The last gear of a micro servo, which also carries the arm. Heights are from a plane 0.05 mm above the gear below; the part starts there.

- Driving pinion: 8 teeth, module 0.3, 20°, profile shift +0.5, tip radius 1.61, axis 5.7 mm away, teeth from −0.3 to 3.0 mm.
- Room for the wheel: radius 4.8 up to 2.6 mm.
- Ball bearing 4 × 7 × 2 mm, from 4.15 to 6.15 mm, inner ring 4.8 mm outside.
- A 1.48 mm shaft enters from below and must turn with it.
- A hardened 1 × 4 mm pin stands out radially at 3.05 mm as the travel stop.
- Arm: 24-tooth spline, 3.9 mm over the teeth, 3.44 at the roots, socket from 7.05 to 10.35 mm; held by an M2 × 5 screw through 1.6 mm.
- Knock on the arm: 0.28 N·m.
- Yearly need: 200,000.

Wheel, bearing journal and spline must run true to each other, so they are one turned piece.

The mesh asks for 30 teeth. At the knock they take 0.28 / 0.0045 = 62 N. On a 2.4 mm face, with a form factor of about 0.27, that is 320 MPa at the roots. Brass would yield, while 42CrMo4 as sold has ample margin and can still be hobbed.

The 6.4 mm hub above the wheel grips the stop pin over about 2.5 mm and clears the pinion's tips by 0.9 mm. A 4.8 mm shoulder, 0.2 mm high, touches only the bearing's inner ring. The journal is 3.99 mm, a sliding fit.

The spline is rolled with a straight knurl on a 3.67 mm blank. For 24 teeth the pitch must be π × 3.67 / 24 = 0.48 mm; a 0.5 mm knurl would roll 23. The M2 thread is 4.2 mm deep for 3.4 mm of screw, and leaves 0.72 mm of wall under the spline's roots. The lower shaft is pressed into a 1.46 mm hole.

The part in CadQuery (millimetres):

```python
"""Output gear. Wheel, hub, bearing journal and spline in one piece; z = 0 is the wheel's underside."""

import math
import cadquery as cq

GEAR_DECK = 16.5
LEAD_IN, EDGE_BREAK = 0.3, 0.15  # chamfers, the second where the wall bears no more
MODULE, PRESSURE_ANGLE = 0.3, 20  # the finest hob, so the first stages are as coarse as the last
STAGES = [(7, 31, 0.55), (8, 30, 0.5), (9, 29, 0.5), (8, 30, 0.5)]
WHEEL_THINNER = 0.04
FACES, WHEEL_GAP = (0.8, 0.8, 1.2, 2.4), 0.3  # wheels A, B, C and the output wheel
RUNNING = 0.02
WHEEL_CLEAR = 0.25
OUT_Z = GEAR_DECK + WHEEL_CLEAR + WHEEL_GAP * 3 + sum(FACES[:3])
BEARING_BORE = 4
BEARING_Z = 24.6
RING_D = 4.8
JOURNAL_D = BEARING_BORE - 0.01
BUSH_BORE = 1.5
STEM_D = BUSH_BORE - RUNNING
STEM_TIGHT = 0.02
GEAR_HUB_D, GEAR_HUB_TOP = 6.4, BEARING_Z - 0.2  # the output gear's hub holds the stop pin
STOP_D = 1
STOP_Z = 23.5
STOP_TIGHT = 0.02
SPLINE_TEETH, SPLINE_D, SPLINE_ROOT, SPLINE_Z, SHAFT_TOP = 24, 3.9, 3.44, 27.3, 30.8  # micro servo spline, rolled with a straight knurl pitched for its blank
ARM_SCREW_D = 2
TAP_DRILL, TAP_DEPTH, DRILL_DEPTH = 1.6, 4.2, 4.9


def polar(r, angle):
    return r * math.cos(math.radians(angle)), r * math.sin(math.radians(angle))


def teeth(count, shift, thinner, addendum=1):
    """Involute teeth with rounded roots, the first on +x."""
    alpha, pitch = math.radians(PRESSURE_ANGLE), MODULE * count / 2
    base, tip, root = pitch * math.cos(alpha), pitch + MODULE * (shift + addendum), pitch + MODULE * (shift - 1.25)
    foot = max(base, root + 0.4 * MODULE)

    def flank(r, side, turn=0):
        roll = math.acos(min(1, base / r))
        half = (math.pi / 2 + 2 * shift * math.tan(alpha)) / count - thinner / 2 / pitch + math.tan(alpha) - alpha - math.tan(roll) + roll
        return polar(r, side * math.degrees(half) + turn)

    step, radii = 360 / count, [foot + (tip - foot) * (k / 4) ** 1.5 for k in range(5)]
    outline = cq.Workplane("XY").moveTo(*flank(foot, -1))
    for k in range(count):
        turn = k * step
        outline = (
            outline.spline([flank(r, -1, turn) for r in radii[1:]], includeCurrent=True)
            .threePointArc(polar(tip, turn), flank(tip, 1, turn))
            .spline([flank(r, 1, turn) for r in radii[-2::-1]], includeCurrent=True)
            .threePointArc(polar(root, turn + step / 2), flank(foot, -1, turn + step))
        )
    return outline.close()


def wheel(stage):
    _, count, shift = STAGES[stage]
    return teeth(count, -shift, WHEEL_THINNER)


def spline(play=0):
    """The spline's section: vee teeth with a land on each crest."""
    step = 360 / SPLINE_TEETH
    corners = ((SPLINE_ROOT, -step / 2), (SPLINE_D, -step / 15), (SPLINE_D, step / 15))
    points = [polar((d + play) / 2, k * step + turn) for k in range(SPLINE_TEETH) for d, turn in corners]
    return cq.Workplane("XY").polyline(points).close()


def tooth_chamfer(r, z, size):
    """The ring that a chamfer takes off the upper ends of teeth of tip radius r, so that they slide into mesh."""
    return (
        cq.Workplane("XZ")
        .polyline([(r - size, z), (r + size, z - 2 * size), (r + size, z)])
        .close()
        .revolve(360, (0, 0, 0), (0, 1, 0))
    )


journal, top = SPLINE_Z - OUT_Z, SHAFT_TOP - OUT_Z
stop_hole = (
    cq.Workplane("XZ", origin=(0, 0, STOP_Z - OUT_Z))
    .circle((STOP_D - STOP_TIGHT) / 2)
    .extrude(GEAR_HUB_D, both=True)
)
gear = (
    cq.Workplane("XY")
    .circle(JOURNAL_D / 2)
    .extrude(journal)
    .faces(">Z")
    .chamfer(EDGE_BREAK)
    .union(spline().extrude(SHAFT_TOP - BEARING_Z).translate((0, 0, BEARING_Z - OUT_Z)))
    .cut(tooth_chamfer(SPLINE_D / 2, top, LEAD_IN))
    .union(cq.Workplane("XY").circle(RING_D / 2).extrude(BEARING_Z - OUT_Z))
    .union(cq.Workplane("XY").circle(GEAR_HUB_D / 2).extrude(GEAR_HUB_TOP - OUT_Z))
    .union(wheel(3).extrude(FACES[3]))
    .faces("<Z")
    .workplane(origin=(0, 0, 0))
    .cskHole(STEM_D - STEM_TIGHT, STEM_D - STEM_TIGHT + 2 * EDGE_BREAK, 90)
    .faces(">Z")
    .workplane(origin=(0, 0, top))
    .cskHole(ARM_SCREW_D, ARM_SCREW_D + 2 * 0.1, 90, TAP_DEPTH)
    .faces(">Z")
    .workplane(origin=(0, 0, top))
    .hole(TAP_DRILL, DRILL_DEPTH)
    .cut(stop_hole)
)

result = gear
```
